In a pool robot a 70 mm propeller pushes 13 m³/h back toward its motor, and this piece must turn the water through a right angle to the outlet. Datum: the pump's axis at the housing's port, distances in mm along it away from the motor. The port's cap is a plate that ends at 3, with four 4.2 screws at ±30 and ±33 across the axis, and a boss 30 wide round the shaft that ends at 18.5; the propeller fills 62 to 78.3; an intake guard sits at 84, with three 3.5 screws on a radius of 43. The outlet's axis crosses the pump's at 36 and the mouth is 118 from there. On the way, 80 out, it passes a 74 × 56 slot in a deck tilted 28.5° from square; the slot's middle lies 6 along the deck from the outlet's axis, on the motor's side, and the slot must be closed from below. A guard welded on the mouth keeps fingers from the propeller; its vanes leave 1,475 mm² open. Chlorinated water; 20,000 a year.

A tee does the job: one tube round the propeller and a riser square to it. PP-GF30 keeps its shape in water, which the propeller needs, because the bore is only 72 mm at its narrowest and leaves 1 mm at the blades' tips.

The riser is 48 mm wide at its mouth, so 3.61 l/s reach the guard there over 1,810 mm² at 2.0 m/s, and pass between its vanes at 2.4 m/s. Walls are 2.3 to 2.6 mm. The mould has two halves and a slide from each of the three mouths; the bores widen toward the mouths by 0.55° to release them.

A 3 mm flange with four ears goes against the cap, and three 12 mm deep ears at the other end take the guard's screws. A sloping plate, 86 × 66 mm, is moulded round the riser. It lies under the deck and overlaps the slot by 5 to 6 mm. Its top falls 0.3 mm toward each side to leave the mould, so without a separate seal it closes the slot but for a gap of about 40 mm² in all, 2% of the mouth.

CAD program (CadQuery, mm):

```python
"""Duct."""

import math
import cadquery as cq

WALL = 2.5
PARTING = (220, 8.5)
LID_GAP = 0.8
RISER_SLOT = (28.5, 102.5, 28)
BLOCK_WALL = 3
PUMP_AT, PUMP_TILT = (66, 138), 20
PORT_SCREW = (30, 33)
DUCT_R, DUCT_L, DUCT_WALL, RISER_AT, RISER_R, RISER_L = 36, 84, 2.3, 36, 24, 118
GUARD_SCREW = 43
GUARD_EARS = (90, 180, 270)
SIDES = (-1, 1)
UP, DOWN = (0, 0, 1), (0, 0, -1)


def tan(angle):
    return math.tan(math.radians(angle))


def polar(r, angle):
    return r * math.cos(math.radians(angle)), r * math.sin(math.radians(angle))


def pump_plane(tilt):
    c, s = polar(1, tilt)
    return cq.Plane(origin=(PUMP_AT[0], 0, PUMP_AT[1]), xDir=(s, 0, c), normal=(-c, 0, s))


PUMP = pump_plane(PUMP_TILT)


def peg(at, way, r, length, draft):
    """A round feature from a point along a way; its radius falls by the draft."""
    return cq.Solid.makeCone(r, r - length * tan(draft), length, cq.Vector(*at), cq.Vector(*way))


def level(plane, x):
    return plane[0] + x * tan(plane[1])


def pilot(at, way, screw, depth):
    """The cored hole for a thread-forming screw, from its mouth."""
    return peg(at, way, 0.4 * screw + 0.04, depth, 0.55)


def port_screws():
    return [(a * PORT_SCREW[0], b * PORT_SCREW[1]) for a in SIDES for b in SIDES]


def port_flange(r, z0, z1):
    """A disc with an ear at each of the port's screws."""
    base = cq.Workplane("XY", origin=(0, 0, z0))
    length = 2 * math.hypot(*PORT_SCREW) + 11
    angle = math.degrees(math.atan2(PORT_SCREW[1], PORT_SCREW[0]))
    flange = base.circle(r).extrude(z1 - z0)
    for side in SIDES:
        flange = flange.union(base.slot2D(length, 11, side * angle).extrude(z1 - z0))
    return flange.pushPoints(port_screws()).circle(2.25).cutBlind(z1 - z0)


def guard_holes():
    return [pilot((*polar(GUARD_SCREW, turn), DUCT_L), DOWN, 3.5, 10) for turn in GUARD_EARS]


def duct_bores():
    """From the cap, from the guard and from the outlet."""
    throat = RISER_AT + RISER_R + 3
    return [
        peg((0, 0, throat), DOWN, DUCT_R, throat + 10, -0.55),
        peg((0, 0, throat), UP, DUCT_R, 40, -0.55),
        peg((RISER_L + 20, 0, RISER_AT), (-1, 0, 0), RISER_R + 0.2, RISER_L, 0.55),
    ]


def guard_ear(turn, z0, z1):
    tip = GUARD_SCREW + 3.8
    return (
        cq.Workplane("XY", origin=(0, 0, z0))
        .polyline([(DUCT_R + 1, 4), (tip, 3.8), (tip, -3.8), (DUCT_R + 1, -4)])
        .close()
        .extrude(z1 - z0)
        .edges("|Z")
        .edges(">X")
        .fillet(3.6)
        .rotate((0, 0, 0), (0, 0, 1), turn)
    )


def riser_flange():
    """It lies under the deck and shuts the slot through which the riser passes."""
    front, rear, half = RISER_SLOT
    middle, reach = (front + rear) / 2, (rear - front) / 2 + 6
    plate = (
        cq.Workplane("YZ")
        .workplane(offset=-reach)
        .polyline([(0, 0), (half + 5, -0.3), (half + 5, -2.1), (0, -2.5), (-half - 5, -2.1), (-half - 5, -0.3)])
        .close()
        .extrude(2 * reach)
    )
    under_deck = cq.Location((middle, 0, level(PARTING, middle) - LID_GAP - WALL), (0, -PARTING[1], 0))
    return plate.val().moved(cq.Location(PUMP).inverse * under_deck)


def make_duct():
    barrel = (
        cq.Workplane("XZ")
        .polyline([
            (0, BLOCK_WALL),
            (DUCT_R + 3, BLOCK_WALL),
            (DUCT_R + 3, 2 * BLOCK_WALL),
            (DUCT_R + DUCT_WALL + 0.2, DUCT_L),
            (0, DUCT_L),
        ])
        .close()
        .revolve(360, (0, 0, 0), (0, 1, 0))
    )
    duct = (
        port_flange(DUCT_R + 3, BLOCK_WALL, 2 * BLOCK_WALL)
        .union(barrel)
        .union(cq.Workplane(obj=peg((RISER_L, 0, RISER_AT), (-1, 0, 0), RISER_R + DUCT_WALL, RISER_L, 0.55)))
        .union(cq.Workplane(obj=riser_flange()))
    )
    for turn in GUARD_EARS:
        duct = duct.union(guard_ear(turn, DUCT_L - 12, DUCT_L))
    for tool in [*duct_bores(), *guard_holes()]:
        duct = duct.cut(cq.Workplane(obj=tool))
    return duct


result = make_duct()
```
